- Pulls a lathe tool post down onto the top slide.
- Datum: the slide's surface.
- Below: a plate 11 mm thick with an M14 × 1.5 hole, held under T-slot lips that are up to 10 mm thick. The stud may not stand out under the plate.
- Above: an M14 × 1.5 nut, 18.5 high, seated 77.4 above the slide. Its whole thread should be used at every lip thickness.
- Between them it passes through a 14.5 mm hole.
- Tension 36 kN, with the nut tightened to 100 N m, often re-tightened.
- Top no higher than 125 mm above the slide.
- Yearly need: 3,000.

The thickest lips set the length: 11 of plate, 10 of lip, 77.4 to the nut's seat and 18.5 of nut make 116.9 mm. I take 121, which leaves 4 mm for the end chamfer and a little over. With thin lips the top still stays within 110 mm of the slide.

At 36 kN the M14 × 1.5 thread, with 125 mm² of stress area, carries 288 MPa plus the twist of tightening. That suits toughened 42CrMo4 and leaves room for a heavy hand on the spanner.

It is turned from 14 mm bright bar, so the plain middle needs no cutting and has 0.25 mm of play all round in the hole. Both ends have 1.1 mm chamfers, deeper than the thread, to start the nut and the plate cleanly. A small centre in the top supports the long bar while it is threaded. Blackening and oil keep rust off.

The model, in FreeCAD:

```python
"""Stud, upright with its foot at z = 0: the plate's underside, 21 mm below the slide's surface with the thickest lips."""

import math

import FreeCAD as App
import Part
from FreeCAD import Vector

STUD_M, STUD_L, STUD_EDGE = 14, 121, 1.1
CENTRE_D, CENTRE_MOUTH, CENTRE_DEPTH = 2, 4, 4  # depth

stud = Part.makeCylinder(STUD_M / 2, STUD_L)
stud = stud.makeChamfer(STUD_EDGE, [e for e in stud.Edges if isinstance(e.Curve, Part.Circle)])

# 60 degree centre hole in the top end
sink = (CENTRE_MOUTH - CENTRE_D) / 2 / math.tan(math.radians(60 / 2))
hole = Part.makeCylinder(CENTRE_D / 2, CENTRE_DEPTH, Vector(0, 0, STUD_L - CENTRE_DEPTH))
mouth = Part.makeCone(CENTRE_D / 2, CENTRE_MOUTH / 2, sink, Vector(0, 0, STUD_L - sink))
stud = stud.cut(hole).cut(mouth)

result = stud
Part.show(result)
```
